- Short wall under the edge of a lifting deck, across its cut corner. It hides the ribs and closes the ring of rims.
- Heights from the deck plate's underside, downward: ribs end at 80; the chassis top lies at 100 when the deck is down, and must not be touched.
- Side and end rims, 6 mm thick, join at 45°; the outer edges are 226.3 mm apart.
- A rubber safety edge on the chassis begins 9 mm inside the outer face and rises 15 mm. The wall comes down in front of it.
- No load but knocks, and the push on a trapped object until the deck stops.
- Indoors; 160 a year.

The depth lies between two limits: 80 mm would just cover the ribs, and 100 would strike the chassis. At 90 mm the wall hides the ribs and keeps a 10 mm gap. Its lower end then overlaps the safety edge by 5 mm.

A wall of 6 mm S235 matches its neighbours at the corner welds and leaves 3 mm to the rubber.

It is cut 221.3 mm long, so that only the inner edges meet the next rims and the outside stays open for the weld.

A notch in the top edge, 130 long and 2 deep, leaves 46 mm at each end against the deck plate. Those two lands are stitch welded. It is a single laser cut, with no holes and no bending.

The model, in CadQuery:

```python
"""Corner rim, with the deck down: x along the wall, y up from the floor, z outward from the outer face. The deck plate's underside lies at y = 460."""

import math
import cadquery as cq

CORNER = 160
RIM_Z = 370
DECK_Z = 470
SKIN = 6
DECK_T = 10
UNDER_DECK = DECK_Z - DECK_T
MITRE = 2 * SKIN * math.tan(math.radians(22.5))  # the plates meet at their inner edges, for an outside corner weld
CORNER_L = CORNER * math.sqrt(2) - MITRE
STITCH_PITCH = 186
STITCH_GAP = 130
RIM_SEAM = 2


def wall_plate(length, z0, z1, seam):
    """A wall's plate, with the open seams between its stitch welds along the top edge."""
    seams = (
        cq.Workplane("XY", origin=(0, z1, 0))
        .rarray(STITCH_PITCH, 1, int(length // STITCH_PITCH), 1)
        .rect(STITCH_GAP, 2 * seam)
        .extrude(-SKIN)
    )
    return (
        cq.Workplane("XY", origin=(0, (z0 + z1) / 2, 0))
        .rect(length, z1 - z0)
        .extrude(-SKIN)
        .cut(seams)
    )


rim = wall_plate(CORNER_L, RIM_Z, UNDER_DECK, RIM_SEAM)

result = rim
```
